A robot's control cabinet and pedestal are screwed down on this piece, which also closes the hollow beam beneath. Positions are from the arm's vertical axis, x forward.

- Beam below: webs with outer faces at y = ±190 mm; its end plate's rear face is at x = −1,090.
- Front: butts against a cross beam at x = 692, tops level.
- Cabinet: held by twelve M8 screws from above at x = −1,020, −600, −130, −10, 110 and 340, y = ±207. Its floor plate covers x = −1,078 to 393 and y = ±222.
- Pedestal: stands on that floor from x = −150 to 135, y = ±192.
- Two sensor cables come down at x = −240, y = 0 and go on inside the beam.
- Tilting moment from the arm: 1,150 N m.
- Keep it light; the station is carried by fork truck.
- 150 a year.

Tilting the arm sideways pulls on one row of screws with 1,150 / 0.414 = 2.8 kN, taken mainly by the three beside the pedestal. Plate of S235, 8 mm thick, gives each M8 thread one diameter of depth, so no nuts are needed underneath.

The plate is 1,782 mm long and 480 mm wide, which leaves 33 mm outside the screws. The load runs down the pedestal's sides at ±192 almost straight into the beam's webs at ±190, so the middle does little work. Two windows, 800 x 200 and 400 x 200 mm, remove about 15 kg. The rear one also lets the sensor cables through. A 100 mm strip between them lies under the pedestal's rear wall. The cabinet's floor covers both windows. The outline is laser cut, and the threads are drilled and tapped in a jig.

The model, in OpenSCAD:

```openscad
// Deck.

$fn = 96;

beam_rear = 692;

deck_rear = -1090;
deck_half = 240;
deck_t = 8;
deck_corner_r = 15;
deck_windows = [[-1000, -200], [-100, 300]];
deck_window_w = 200;
deck_window_r = 20;

plinth_bolt = 8;
plinth_bolt_y = 207;
plinth_bolt_xs = [-1020, -600, -130, -10, 110, 340];

eps = 0.1;

module outline() {
    hull() {
        for (side = [-1, 1])
            translate([deck_rear + deck_corner_r, side * (deck_half - deck_corner_r)])
                circle(r = deck_corner_r);
        translate([deck_rear + deck_corner_r, -deck_half])
            square([beam_rear - deck_rear - deck_corner_r, 2 * deck_half]);
    }
}

module window(start, end) {
    translate([(start + end) / 2, 0])
        offset(r = deck_window_r)
            square([end - start - 2 * deck_window_r, deck_window_w - 2 * deck_window_r], center = true);
}

module plinth_bolts() {
    for (x = plinth_bolt_xs, side = [-1, 1])
        translate([x, side * plinth_bolt_y, -eps])
            cylinder(d = plinth_bolt, h = deck_t + 2 * eps);
}

module deck() {
    difference() {
        linear_extrude(height = deck_t)
            outline();
        for (w = deck_windows)
            translate([0, 0, -eps])
                linear_extrude(height = deck_t + 2 * eps)
                    window(w[0], w[1]);
        plinth_bolts();  // tapped
    }
}

deck();
```
